- Closes the top of a 1U router from rear to front and laps over the rear wall's upper edge, hiding the upper fan screws (z 37.8).
- Datum: x centre, y rear wall's outer face, z case underside; mm.
- Base: 437.6 wide outside, walls up to z 41.8. M3 threads in its sides at y 25 and 160, z 35; in its rear at x -162.2, -62.2, 37.8, 162, z 37.2. Holes for 3 mm studs at x -112.2, -12.2, 87.8, same height. Pilot holes of 2.2 mm, left without screws, at x ±214.6, z 34.6.
- Fan openings to keep clear: 39.2 wide, 36 high, centres x -187.2 to 62.8 at pitch 50, z 21.8. Supply vent: x 102–206, up to z 37, but between x 158 and 166 only up to z 31.
- Front panel and bays, tops at z 42.6: M3 at x -207, -125, -54, 17, 88, y 236; and at (154.7,233), (214.7,233).
- Screws: M3 × 4 with undercut countersunk heads, 5.5 wide and 0.8 high.
- Rack ears lie against the base's sides from y 196 forward.
- Room: 450 wide, top at z 44. Front edge at y 243.
- 12,000 a year, indoors or in a cabinet, -40 to +65 °C.

One stamping in 1 mm galvanised steel, powder coated, does the whole job: a flat top, two skirts and a rear lip.

The skirts are 15.9 mm deep and stop at y 195, 1 mm short of the ears. In front of that the top narrows to the base's own width, so the ears can lie flat on the base.

The lip hangs outside the rear wall. Between the fans it reaches down to z 29.4, which covers the upper fan screws. Round each fan it is scalloped to 39.6 × 37 mm, so it leaves the opening free by 0.2 mm at the sides and 0.5 mm above. Over the supply vent it stops at z 37, and only a 9 mm tab runs lower, to carry the screw at x 162.

All fifteen screw seats are countersunk, which keeps the heads flush with the sheet. Two smaller countersunk holes lie over the base's pilot holes and take no screw. Three pressed-in studs locate the lip.

The part in FreeCAD (millimetres):

```python
"""Cover."""

import FreeCAD as App
import Part
from FreeCAD import Vector

WIDTH, HEIGHT = 440, 43.6
DEPTH = 243  # rear wall to front face
T, BEND_R = 1, 0.8
BEND = T + BEND_R  # outside radius
RELIEF = BEND + T / 2
MID_Z = HEIGHT / 2
PLAY = 0.2
SIDE_X = WIDTH / 2 - T - PLAY  # outside of the base
INNER_X = SIDE_X - T
CEILING_Z = HEIGHT - T
SINK_DEPTH = 0.7
FAN_PITCH = 50
FAN_XS = [-187.2 + i * FAN_PITCH for i in range(6)]
PILOT_X, PILOT_Z = 214.6, 34.6
LIP_Z, SKIRT_Z, LIP_END_X, LIP_R = 29.4, 27.7, 208, 3
SCALLOP_D, SCALLOP_H = 39.6, 37
LIP_CUT_X, LIP_CUT_Z = 100.7, 37
LIP_TAB_X, LIP_TAB_W, LIP_TAB_Z = 162, 9, 31.7
LIP_SCREW_Z = 37.2
STUD_SHANK = 3
SKIRT_END_Y = 195
PSU_W = 50.5
BAY_W, BAY_PITCH = PSU_W + 0.5, 60
BAY_X = INNER_X - 2 * BAY_PITCH  # outside of the first bay
BAY_XS = [BAY_X + T + BAY_W / 2 + i * BAY_PITCH for i in range(2)]
BAY_EDGE = BAY_PITCH - T - BAY_W / 2 - 0.3  # middle of a bay to the edge of its flanges, clear of the next wall
BAY_SCREW_X, BAY_TAB_Y = BAY_EDGE - 2.8, -10
PANEL_SCREW_XS = (-207, -125, -54, 17, 88)
PANEL_SCREW_Y = DEPTH - 7
GAP_XS = [x + FAN_PITCH / 2 for x in FAN_XS]
LIP_SEATS = [(x, LIP_SCREW_Z) for x in GAP_XS[::2] + [LIP_TAB_X]]
LIP_STUDS = [(x, LIP_SCREW_Z) for x in GAP_XS[1::2]]
PILOT_SEATS = [(s * PILOT_X, PILOT_Z) for s in (-1, 1)]
SKIRT_SEATS = [(y, 35) for y in (25, 160)]
TOP_SEATS = [(x, PANEL_SCREW_Y) for x in PANEL_SCREW_XS]
BAY_SEATS = [(x + BAY_SCREW_X, DEPTH + BAY_TAB_Y) for x in BAY_XS]

X, Y, Z = Vector(1, 0, 0), Vector(0, 1, 0), Vector(0, 0, 1)


def block(x0, x1, y0, y1, z0, z1):
    return Part.makeBox(x1 - x0, y1 - y0, z1 - z0, Vector(x0, y0, z0))


def edges_along(body, axis):
    return [e for e in body.Edges if abs(e.tangentAt(e.FirstParameter).dot(axis)) > 0.999]


def skirt_block(x, z, radius):
    body = block(-x, x, RELIEF - T, SKIRT_END_Y, SKIRT_Z, z)
    edges = [e for e in edges_along(body, Y) if e.CenterOfMass.z > z - 0.1]
    return body.makeFillet(radius, edges)


def top_block(y, z, radius):
    body = block(RELIEF - WIDTH / 2, WIDTH / 2 - RELIEF, y, DEPTH, HEIGHT - RELIEF, z)
    edges = [
        e for e in edges_along(body, X)
        if e.CenterOfMass.z > z - 0.1 and e.CenterOfMass.y < y + 0.1
    ]
    return body.makeFillet(radius, edges)


def lip_corners(body, x0, x1, z1):
    return [
        e for e in edges_along(body, Y)
        if x0 < e.CenterOfMass.x < x1 and e.CenterOfMass.z < z1
    ]


def countersinks(body, seats, direction, d):
    tools = []
    for seat in seats:
        sink = Part.makeCone(d / 2, d / 2 - SINK_DEPTH, SINK_DEPTH, seat, direction)
        shank = Part.makeCylinder(
            d / 2 - SINK_DEPTH, T - SINK_DEPTH, seat + direction * SINK_DEPTH, direction
        )
        tools.append(sink.fuse(shank))
    return body.cut(tools)


# top with the side skirts
skirts = skirt_block(WIDTH / 2, HEIGHT, BEND).cut(
    skirt_block(WIDTH / 2 - T, CEILING_Z, BEND_R)
)

# top with the bend down to the lip
top = top_block(-T, HEIGHT, BEND).cut(top_block(0, CEILING_Z, BEND_R))

front = block(-SIDE_X, SIDE_X, SKIRT_END_Y + 1.5, DEPTH, CEILING_Z, HEIGHT)

# lip
outline = [
    (-WIDTH / 2, SKIRT_Z),
    (-LIP_END_X, SKIRT_Z),
    (-LIP_END_X, LIP_Z),
    (LIP_CUT_X, LIP_Z),
    (LIP_CUT_X, LIP_CUT_Z),
    (LIP_TAB_X - LIP_TAB_W / 2, LIP_CUT_Z),
    (LIP_TAB_X - LIP_TAB_W / 2, LIP_TAB_Z),
    (LIP_TAB_X + LIP_TAB_W / 2, LIP_TAB_Z),
    (LIP_TAB_X + LIP_TAB_W / 2, LIP_CUT_Z),
    (LIP_END_X, LIP_CUT_Z),
    (LIP_END_X, SKIRT_Z),
    (WIDTH / 2, SKIRT_Z),
    (WIDTH / 2, HEIGHT - RELIEF),
    (-WIDTH / 2, HEIGHT - RELIEF),
]
wire = Part.makePolygon([Vector(x, 0, z) for x, z in outline + outline[:1]])
lip = Part.Face(wire).extrude(Vector(0, -T, 0))
scallops = [
    Part.makeCylinder(SCALLOP_D / 2, T, Vector(x, -T, MID_Z), Y).common(
        block(x - SCALLOP_D, x + SCALLOP_D, -T, 0, MID_Z - SCALLOP_H / 2, MID_Z + SCALLOP_H / 2)
    )
    for x in FAN_XS
]
lip = lip.cut(scallops).Solids[0]
lip = lip.makeFillet(LIP_R, lip_corners(lip, 1 - LIP_END_X, LIP_END_X + 1, LIP_Z + 0.1))
end_corners = lip_corners(lip, -WIDTH / 2 - 1, 0.1 - LIP_END_X, LIP_CUT_Z + 0.1)
tab_corners = lip_corners(
    lip, LIP_TAB_X - LIP_TAB_W, LIP_TAB_X + LIP_TAB_W, LIP_CUT_Z + 0.1
)
lip = lip.makeFillet(0.6, end_corners + tab_corners)

cover = skirts.multiFuse([top, front, lip]).removeSplitter()

# holes for screws, over the pilot holes and for the studs
cover = countersinks(cover, [Vector(x, -T, z) for x, z in LIP_SEATS], Y, 5.5)
cover = countersinks(cover, [Vector(WIDTH / 2, y, z) for y, z in SKIRT_SEATS], -X, 5.5)
cover = countersinks(cover, [Vector(-WIDTH / 2, y, z) for y, z in SKIRT_SEATS], X, 5.5)
cover = countersinks(cover, [Vector(x, y, HEIGHT) for x, y in TOP_SEATS + BAY_SEATS], -Z, 5.5)
cover = countersinks(cover, [Vector(x, -T, z) for x, z in PILOT_SEATS], Y, 4.8)
cover = cover.cut(
    [Part.makeCylinder(STUD_SHANK / 2, T, Vector(x, -T, z), Y) for x, z in LIP_STUDS]
)

result = cover
Part.show(result)
```
